This is one arm of a scissor lift that folds flat inside a pallet fork. It turns on three 16 mm pins in dry bushes, 18 mm outside and 12 mm long.

Positions with the lift folded, from the middle pin:
- lower pin: 237.4 mm back, 35 mm down;
- upper pin: 239.8 mm forward, 9 mm up;
- the fork's floor is 50 mm below, its top plate 24 mm above;
- a second arm moves alongside, which leaves 13 mm for the thickness.

A 6 mm cross plate, 30 mm wide, is welded to the side away from that arm, 205 mm from the middle pin toward the upper one. It ties the arm to its twin across the fork.

At the start of the lift, the lower pin pushes the arm forward with 8.7 kN, while the upper pin presses down with 0.64 kN. Both double if one scissor set carries the whole load. The arm swings through 47 degrees.

It works indoors without grease. 1600 a year are needed.

The three pins are not in line, so the arm has a kink of 6.2 degrees at the middle pin, with 240 mm to either end. A laser cuts that outline from S355 plate as easily as a straight one, and the bush holes are reamed to 18 mm once the cross plate is welded on: it ends 12 mm from the upper hole, and the heat would distort a finished bore.

The thickness is 12 mm, the length of the bushes, and leaves 1 mm to the arm alongside.

Bending peaks at the middle pin: 640 N x 240 mm = 154 N m. There the arm is 44 mm deep, which still clears the top plate by 2 mm. Less the bore, the section modulus is 3600 mm³. That gives 43 MPa, plus 28 MPa from the push. Doubled, it is about 140 MPa.

The ends are 28 mm round, with 5 mm around each bush. When folded, the upper one stays 1 mm under the top plate.

The model, in FreeCAD:

```python
"""Inner arm. The middle pin is the origin, and the lower pin lies level with it on -x; folded, the arm is turned from this by 8.4 degrees, upper end up."""

import math
import FreeCAD as App
import Part
from FreeCAD import Vector

FOLDED = 90
TOP_T = 6
BASE_Z = 5
BASE_T = 5
BASE_IN, UNDER_TOP = BASE_Z + BASE_T, FOLDED - TOP_T
ARM_HALF = 240
ARM_T = 12
ARM_END = 28
ARM_MIDDLE = 44
BUSH_D = 18
TRACK_D = 28
TRACK_T = 1
LOW_Z, MID_Z, HIGH_Z = BASE_IN + TRACK_T + TRACK_D / 2, 60, UNDER_TOP - TRACK_T - TRACK_D / 2  # the three pins of an arm, folded
LOW_ANGLE, HIGH_ANGLE = (math.degrees(math.asin(rise / ARM_HALF)) for rise in (MID_Z - LOW_Z, HIGH_Z - MID_Z))
CRANK = LOW_ANGLE - HIGH_ANGLE
LEAD_IN = 0.4


def polar(radius, angle):
    a = math.radians(angle)
    return Vector(radius * math.cos(a), radius * math.sin(a), 0)


def lead_ins(piece, *diameters):
    """Chamfers the mouths of the fitting bores of these sizes."""
    rims = [e for e in piece.Edges if isinstance(e.Curve, Part.Circle) and any(abs(2 * e.Curve.Radius - d) < 0.01 for d in diameters)]
    return piece.makeChamfer(LEAD_IN, rims)


crank = -CRANK

middle = Vector(0, 0, 0)
low, high = ends = [polar(ARM_HALF, 180), polar(ARM_HALF, crank)]
flank = math.degrees(math.acos((ARM_MIDDLE - ARM_END) / 2 / ARM_HALF))
r_end, r_middle = ARM_END / 2, ARM_MIDDLE / 2

# the lower flanks of the two halves meet just outside the middle circle
corner = polar(r_middle / math.cos(math.radians(flank - 90 - crank / 2)), 270 + crank / 2)
high_below = high + polar(r_end, crank - flank)
high_above = high + polar(r_end, crank + flank)
middle_right = polar(r_middle, crank + flank)
middle_left = polar(r_middle, 180 - flank)
low_above = low + polar(r_end, 180 - flank)
low_below = low + polar(r_end, 180 + flank)

outline = [
    Part.LineSegment(corner, high_below),
    Part.Arc(high_below, high + polar(r_end, crank), high_above),
    Part.LineSegment(high_above, middle_right),
    Part.Arc(middle_right, polar(r_middle, 90 + crank / 2), middle_left),
    Part.LineSegment(middle_left, low_above),
    Part.Arc(low_above, low + polar(r_end, 180), low_below),
    Part.LineSegment(low_below, corner),
]
arm = Part.Face(Part.Wire([c.toShape() for c in outline])).extrude(Vector(0, 0, ARM_T))
for at in (low, middle, high):
    arm = arm.cut(Part.makeCylinder(BUSH_D / 2, ARM_T + 2, at - Vector(0, 0, 1)))

result = lead_ins(arm, BUSH_D)
Part.show(result)
```
